300 times a year, a robot's waist needs a housing that joins its reducer to the turret above and encloses the input gears in grease. Heights are from the reducer's flange face. The reducer has a 140 mm pilot, 6.5 mm high, and eight 9 mm holes on a 163 mm circle. A 140 mm bearing plate sits at 12 to 18 mm, concentric with it, and is held from below by three M4 screws on 127 mm, at 50, 180 and 310 degrees from the motor. Above turns a 107.5 mm gear up to 34 mm, then a 65 x 7 mm bearing from 40 mm. The motor's face is at 54 mm, 70 mm off the axis: pilot 70 mm, four M6 on 90 mm. Its 37.5 mm pinion, with end screw, hangs down to 9 mm. The turret sits at 54 mm with a 236 mm recess, ten M8 threads on 218 mm and, on the same circle opposite the motor, an 8 mm dowel that stands out 6 mm. A cable pipe with a 38 mm spigot and 58 mm flange, four M3 on 50 mm, enters at 58 mm. A harness bracket on top takes two M4, 19 mm apart and 47 mm to the side of the axis, and grease goes in through an M8 plug beside the pipe. Peak torque is 620 N m. All of it turns inside a 240 mm bore.

The gears run true only if reducer, bearing plate and upper bearing share one axis. So the case is a round A356 casting, without a core, and one 140 mm bore takes both reducer and plate. It is turned in the same chucking as the upper bearing's seat.

The lower body is 200 mm across. Its 30 mm wall has room for eight M8 threads, 16 mm deep; at 620 N m each carries 620 / 0.0815 / 8 = 950 N. A flange 14 mm thick steps out to 236 mm and leaves an 18 mm ledge for the 13 mm heads of the turret's screws. These run from 45 to 315 degrees, since the motor covers the rest.

A 44 mm pocket for the pinion is milled from the motor's side and opens into the gear's room. Round the pipe the roof is raised by 4 mm: without that, the M3 holes would break into the room over the bearing.

The part in CadQuery (millimetres):

```python
"""Gear case. Its z counts from the floor under the robot: the reducer's flange face is z = 140. The motor lies toward +x."""

import math
import cadquery as cq

FIT = 0.02  # of a support bearing's ring: tight where it is pressed, loose where it floats
FLOAT = 0.5  # along the axis, beside a floating ring
GLAND = 1.6
THIN_CORD, THIN_GLAND, THIN_GROOVE = 1.5, 1.15, 2  # the O-rings at the motors' flat faces: their cord, and the depth and width of their glands in the castings
MOTOR_RING = 4  # how much larger than the motor's pilot such a ring is
LEAD = 0.5  # lead-in chamfers
PITCH = {3: 0.5, 4: 0.7, 6: 1, 8: 1.25}
CLEAR = {8: 9}

SERVO_PILOT, SERVO_CIRCLE, SERVO_SCREW = 70, 90, 6
J1_FLANGE_Z = 140
J1_CIRCLE = 163
J1_PILOT_D = 140
J1_PILOT_TOP = 148
J1_SLEEVE_D, J1_SLEEVE_TOP = 50, 187  # the reducer's hollow input: its diameter in its two bearings, and the height of its top
GEAR_MODULE = 1.25
WHEEL_TEETH = 84
PINION_TEETH = 28
J1_MOTOR_X = GEAR_MODULE * (WHEEL_TEETH + PINION_TEETH) / 2
CASE_TOP, CASE_ROOF, CASE_D, CASE_PLAY, CASE_BODY_D, CASE_CIRCLE = 194, 180, 236, 0.15, 200, 218  # the gear case
PIPE_SEAT = 198
PIPE_FLANGE_D = 58
PIPE_CIRCLE = 50
PIPE_SPIGOT_D = 38
SLEEVE_BEARING = (J1_SLEEVE_D, 65, 7)
BEARING_SHOULDER_D = SLEEVE_BEARING[1] - 4
BEARING_PLATE_Z = (152, 158)
BEARING_PLATE_CIRCLE = 127
BEARING_PLATE_SCREWS = (50, 180, 310)
WHEEL_ROOM_D = 114
PINION_ROOM_D = 44
BRACKET_X = -30
BRACKET_FOOT = 24
BRACKET_Y = (-12, 26)
BRACKET_TURN, GREASE_INLET_AT = 90, (-12, 37)  # the degrees by which the harness bracket is turned about the axis, to where a straight key reaches its screws from above; the grease inlet's x and y


def at_z(z, centre=(0, 0)):
    return cq.Workplane("XY", origin=(*centre, z))


def polar(r, angle):
    return r * math.cos(math.radians(angle)), r * math.sin(math.radians(angle))


def ring(circle, count, start=0, centre=(0, 0)):
    """Points on a bolt circle."""
    points = [polar(circle / 2, start + 360 * k / count) for k in range(count)]
    return [(centre[0] + x, centre[1] + y) for x, y in points]


def corners(profile):
    """The points of a turned profile (r, z); a third number is that corner's chamfer."""
    points = []
    for before, here, after in zip([profile[-1], *profile], profile, [*profile[1:], profile[0]]):
        if len(here) == 2:
            points.append(here)
            continue
        r, z, chamfer = here
        for other in (before, after):
            dr, dz = other[0] - r, other[1] - z
            length = math.hypot(dr, dz)
            points.append((r + dr / length * chamfer, z + dz / length * chamfer))
    return points


def drill(part, z, points, d, depth):
    """Makes like holes from the height z: upward, or downward if depth is negative."""
    return part.cut(at_z(z).pushPoints(points).circle(d / 2).extrude(depth))


def tap(part, z, points, screw, depth):
    """Makes blind threaded holes. Threads are plain, at their major diameter."""
    part = drill(part, z, points, screw, depth)
    return drill(part, z, points, screw - PITCH[screw], depth + math.copysign(3 * PITCH[screw], depth))


CASE_POINTS = [polar(CASE_CIRCLE / 2, a) for a in range(45, 316, 30)]

J1_MOTOR = (J1_MOTOR_X, 0)
BRACKET_POINTS = [(BRACKET_X - BRACKET_FOOT + 7, y) for y in (BRACKET_Y[0] + 7, BRACKET_Y[1] - 12)]
SLEEVE_SEAT_R = (SLEEVE_BEARING[1] + FIT) / 2
BEARING_PLATE_POINTS = [polar(BEARING_PLATE_CIRCLE / 2, a) for a in BEARING_PLATE_SCREWS]
CASE_R = (CASE_D - CASE_PLAY) / 2
GEAR_CASE = [
    (PIPE_SPIGOT_D / 2, PIPE_SEAT - GLAND, 0.3), (PIPE_SPIGOT_D / 2 + 2.5, PIPE_SEAT - GLAND), (PIPE_SPIGOT_D / 2 + 2.5, PIPE_SEAT), (PIPE_FLANGE_D / 2, PIPE_SEAT, 0.3), (PIPE_FLANGE_D / 2, CASE_TOP),
    (CASE_R, CASE_TOP, LEAD), (CASE_R, CASE_ROOF, LEAD), (CASE_BODY_D / 2, CASE_ROOF), (CASE_BODY_D / 2, J1_FLANGE_Z, 1), (J1_PILOT_D / 2, J1_FLANGE_Z, 1),
    (J1_PILOT_D / 2, BEARING_PLATE_Z[1]), (WHEEL_ROOM_D / 2, BEARING_PLATE_Z[1], LEAD), (WHEEL_ROOM_D / 2, CASE_ROOF),
    (SLEEVE_SEAT_R, CASE_ROOF, LEAD), (SLEEVE_SEAT_R, J1_SLEEVE_TOP + FLOAT), (BEARING_SHOULDER_D / 2, J1_SLEEVE_TOP + FLOAT), (BEARING_SHOULDER_D / 2, J1_SLEEVE_TOP + 1), (PIPE_SPIGOT_D / 2, J1_SLEEVE_TOP + 1, LEAD),
]

case = cq.Workplane("XZ").polyline(corners(GEAR_CASE)).close().revolve(360, (0, 0, 0), (0, 1, 0))

# pinion pocket
case = case.cut(at_z(J1_PILOT_TOP - 1, J1_MOTOR).circle(PINION_ROOM_D / 2).extrude(CASE_TOP - J1_PILOT_TOP + 1))

# motor seat, with its lead-in
case = case.cut(at_z(CASE_TOP - 4, J1_MOTOR).circle(SERVO_PILOT / 2).extrude(4))
case = case.cut(
    cq.Workplane(obj=cq.Solid.makeCone(SERVO_PILOT / 2, SERVO_PILOT / 2 + LEAD, LEAD, pnt=cq.Vector(*J1_MOTOR, CASE_TOP - LEAD)))
)

# groove for the motor's O-ring
groove_r = (SERVO_PILOT + MOTOR_RING + THIN_CORD) / 2
case = case.cut(
    at_z(CASE_TOP - THIN_GLAND, J1_MOTOR)
    .circle(groove_r + THIN_GROOVE / 2)
    .circle(groove_r - THIN_GROOVE / 2)
    .extrude(THIN_GLAND)
)

# turret screws
case = drill(case, CASE_ROOF, CASE_POINTS, CLEAR[8], CASE_TOP - CASE_ROOF)
# reducer screws
case = tap(case, J1_FLANGE_Z, ring(J1_CIRCLE, 8, 22.5), 8, 16)
# bearing plate screws
case = tap(case, BEARING_PLATE_Z[1], BEARING_PLATE_POINTS, 4, 8.5)
# dowel: reamed, over a slightly deeper drilled hole
case = drill(case, CASE_TOP, [(-CASE_CIRCLE / 2, 0)], 8.05, -6.4)
case = drill(case, CASE_TOP, [(-CASE_CIRCLE / 2, 0)], 8.05 - 0.2, -(6.4 + 1))
# motor screws
case = tap(case, CASE_TOP, ring(SERVO_CIRCLE, 4, 45, J1_MOTOR), SERVO_SCREW, -8.5)
# pipe screws
case = tap(case, PIPE_SEAT, ring(PIPE_CIRCLE, 4, 45), 3, -5.8)
# bracket screws
turn = math.radians(BRACKET_TURN)
bracket_at = [(x * math.cos(turn) - y * math.sin(turn), x * math.sin(turn) + y * math.cos(turn)) for x, y in BRACKET_POINTS]
case = tap(case, CASE_TOP, bracket_at, 4, -8.5)
# grease inlet
case = drill(case, CASE_TOP, [GREASE_INLET_AT], 8, CASE_ROOF - CASE_TOP)

result = case
```
